We need a rail that guards the sides and tail of a driverless forklift against knocks near the floor. Measure x rearward from the front axle, y from the centre line and z from the floor.

Along each side it lies against a flat steel strip whose outer face is at y = ±633, from x = 272 to 1,364 and z = 112 to 162. The strip's screws need the band above z = 140. Behind, the body's skirt bulges to x = 1,572 on the centre line. Two flat stays brace the rail's corners from inside and meet its rear run about 140 mm either side of the centre; they are welded to the rail alone, not to the body.

Stay within 1,340 mm overall width and x = 1,650. The rear run must take a 2 kN push at its middle. It lives outdoors. 150 a year.

One continuous U has no joints at the corners, where most knocks land, so I bend it from a single S355 tube, 28 mm across with a 2.5 mm wall. It is painted after the strips and stays are welded on.

The stays aren't fixed to the body, so a 2 kN push at the middle of the rear run goes round the corners to the strips. The rear run spans 1,294 mm, and the sides stand free for 241 mm behind the strips. As a frame built in there, without the stays, it has 2,000 N × 1.294 m / 4 = 647 N m to share: 296 N m at the corners and 351 N m at the middle. Over the tube's 1,174 mm³ the latter is 299 MPa. The stays stiffen the corners, which shifts load from the middle to them but doesn't remove it.

S235 yields at 235 MPa, so a tube of it would miss the 2 kN push by 64 MPa and stay bent. That is why the tube is S355, which yields at 355 MPa. In that frame it has 56 MPa in hand at the middle, and 103 MPa at the corners, where 296 N m gives 252 MPa.

The centre line runs at y = ±647, so the tube touches the strips and the width comes to 1,322 mm. At z = 122 its top is at 136, below the strip's screws. The rear run is centred on x = 1,605, which leaves 19 mm to the skirt at its fullest point. Both corners have a radius of 84 mm, three tube diameters, so one bending die makes them. The ends stop at x = 280, just behind the front of the strips.

The part in build123d (millimetres):

```python
"""Bumper rail, bent from one S355 tube; S235 would yield under the push on its rear run."""

from build123d import *

HALF = 625  # half the body's width
BUMPER_D, BUMPER_WALL, BUMPER_Z, BUMPER_X, BUMPER_R = 28, 2.5, 122, (280, 1605), 84
STRIP_T = 8
BUMPER_Y = HALF + STRIP_T + BUMPER_D / 2
BUMPER_PATH = [(x, s * BUMPER_Y, BUMPER_Z) for s in (-1, 1) for x in BUMPER_X[::-s]]


def bent_tube(corners, d, wall, r):
    with BuildLine() as line:
        FilletPolyline(*corners, radius=r)
    start = Plane(corners[0], z_dir=Vector(corners[1]) - Vector(corners[0]))
    sweep(start * Face(Wire.make_circle(d / 2), [Wire.make_circle(d / 2 - wall)]), line.wire())


with BuildPart() as p:
    bent_tube(BUMPER_PATH, BUMPER_D, BUMPER_WALL, BUMPER_R)

result = p.part
```
